A rod hoop guards the front of a sewer crawler, which lands on it when lowered down a manhole. One bracket on each side ties the hoop to the hull; this is the left one.

x rearward, z up, left is −y, all from one datum.

- Hull: flat front at x −236, M5 threads at y −56, z 4 and 25.
- Hoop: 10 mm rod along x at y −80, from x −290 forward. It has a flat on top at z −17, with M4 threads at x −302 and −321.
- Load: 140 N on each bracket, up or down at the hoop's tip, x −478.
- A camera head, 116 mm across, turns about y 0, z 3 ahead of x −260.
- Above z 22, stay behind x −241. Only the heads of the hull screws may reach x −243.
- Must not stay bent after a landing. Sewage and grit.
- 200 a year.

The hoop's tip is far out, and the bracket has to be flat where it meets both neighbours. An angle from 4 mm sheet does that: an upright on the hull and a foot on the rod.

A critical section is at the rear hoop screw, where 18 mm of width less a 4.5 mm hole remains. There 140 N × 176 mm over 13.5 × 4² / 6 gives about 680 MPa. Ordinary stainless would stay bent, so I take 420, laser-cut and bent soft, then hardened and tempered to a yield of 1,100 MPa.

The upright is 25 mm wide, from y −44 to −69. The foot swings outward from there to y −80, because the turning head fills the space further in. Inside the bend the radius is 6 mm, one and a half times the thickness. The foot tapers a little to its end, and its corners are rounded.

The part in build123d (millimetres):

```python
"""Left hoop bracket."""

import math
from build123d import *

NOSE = -236
HOOP_Y = 80
BRACKET_T, BRACKET_BEND, BRACKET_Y, BRACKET_HIGH, FOOT_Z, FOOT_END, FOOT_HALF = 4, 6, (44, 69), 34, -17, -330, (6, 9)
BRACKET_SCREWS, HOOP_SCREWS = [(56, 4), (56, 25)], (-302, -321)
CLEARANCE = {1.6: 1.8, 2: 2.4, 2.5: 2.9, 3: 3.4, 4: 4.5, 5: 5.5, 6: 6.6}
X, Y, Z = Vector(1, 0, 0), Vector(0, 1, 0), Vector(0, 0, 1)
CUT = Mode.SUBTRACT


def outline(points):
    """A face through (u, v) corners. (u, v, r) rounds that corner; (u, v, "arc") is a point on an arc between its neighbours."""
    spots, path = [Vector(p[0], p[1]) for p in points], []
    for k, point in enumerate(points):
        here = spots[k]
        if len(point) == 2 or point[2] == "arc":
            path.append((here, len(point) == 3))
            continue
        a, b = (spots[k - 1] - here).normalized(), (spots[(k + 1) % len(spots)] - here).normalized()
        half = math.radians(a.get_angle(b)) / 2
        leg, middle = point[2] / math.tan(half), point[2] / math.sin(half) - point[2]
        path += [(here + a * leg, False), (here + (a + b).normalized() * middle, True), (here + b * leg, False)]
    edges = []
    for k, (here, on_arc) in enumerate(path):
        after, after_on_arc = path[(k + 1) % len(path)]
        if on_arc:
            edges.append(Edge.make_three_point_arc(path[k - 1][0], here, after))
        elif not after_on_arc and (after - here).length > 1e-6:
            edges.append(Edge.make_line(here, after))
    return Face(Wire(edges))


def plane_at(axis, level):
    """Sketch planes: (y, z) across x, (x, z) across y, (x, y) across z."""
    return {"x": Plane.YZ.offset(level), "y": Plane.XZ.offset(-level), "z": Plane.XY.offset(level)}[axis]


def slab(sketch, axis, start, end, mode=Mode.ADD):
    """Extrudes a sketch, or several, along an axis from start to end."""
    faces = [plane_at(axis, start) * f for f in (sketch if isinstance(sketch, list) else [sketch])]
    extrude(faces, abs(end - start), dir={"x": X, "y": Y, "z": Z}[axis] * math.copysign(1, end - start), mode=mode)


def bored(places, way, profile, mode=CUT):
    """A round feature of (radius, depth) corners at each place, going in along way."""
    tool = Solid.revolve(Plane.XZ * outline([(0, profile[0][1]), *profile, (0, profile[-1][1])]), 360, Axis.Z)
    add([Plane(p, z_dir=way) * tool for p in places], mode=mode)


def drilled(places, way, d, depth):
    bored(places, way, [(d / 2, 0), (d / 2, depth)])


BRACKET_FOOT_PLAN = [(NOSE - 12, BRACKET_Y[0], 3), (-270, HOOP_Y - FOOT_HALF[1], 8), (HOOP_SCREWS[0] - 4, HOOP_Y - FOOT_HALF[1], 20), (FOOT_END, HOOP_Y - FOOT_HALF[0], 1.5), (FOOT_END, HOOP_Y + FOOT_HALF[0], 1.5),
                     (HOOP_SCREWS[0] - 4, HOOP_Y + FOOT_HALF[1], 20), (-263, HOOP_Y + FOOT_HALF[1], 8), (NOSE - 12, BRACKET_Y[1], 3)]


def hoop_bracket(side):
    t, (inner, outer) = BRACKET_T, BRACKET_Y
    toe, heel = NOSE - t - BRACKET_BEND, FOOT_Z + t + BRACKET_BEND
    slab(outline([(side * inner, heel), (side * outer, heel), (side * outer, BRACKET_HIGH, 3), (side * inner, BRACKET_HIGH, 3)]), "x", NOSE - t, NOSE)
    slab(outline([(NOSE, heel), (NOSE, FOOT_Z, t + BRACKET_BEND), (toe, FOOT_Z), (toe, FOOT_Z + t), (NOSE - t, FOOT_Z + t, BRACKET_BEND), (NOSE - t, heel)]), "y", side * inner, side * outer)
    slab(outline([(p[0], side * p[1], *p[2:]) for p in [(toe, inner), *BRACKET_FOOT_PLAN, (toe, outer)]]), "z", FOOT_Z, FOOT_Z + t)
    drilled([(NOSE, side * y, z) for y, z in BRACKET_SCREWS], -X, CLEARANCE[5], t)
    drilled([(x, side * HOOP_Y, FOOT_Z) for x in HOOP_SCREWS], Z, CLEARANCE[4], t)


with BuildPart() as part:
    hoop_bracket(-1)

result = part.part
```
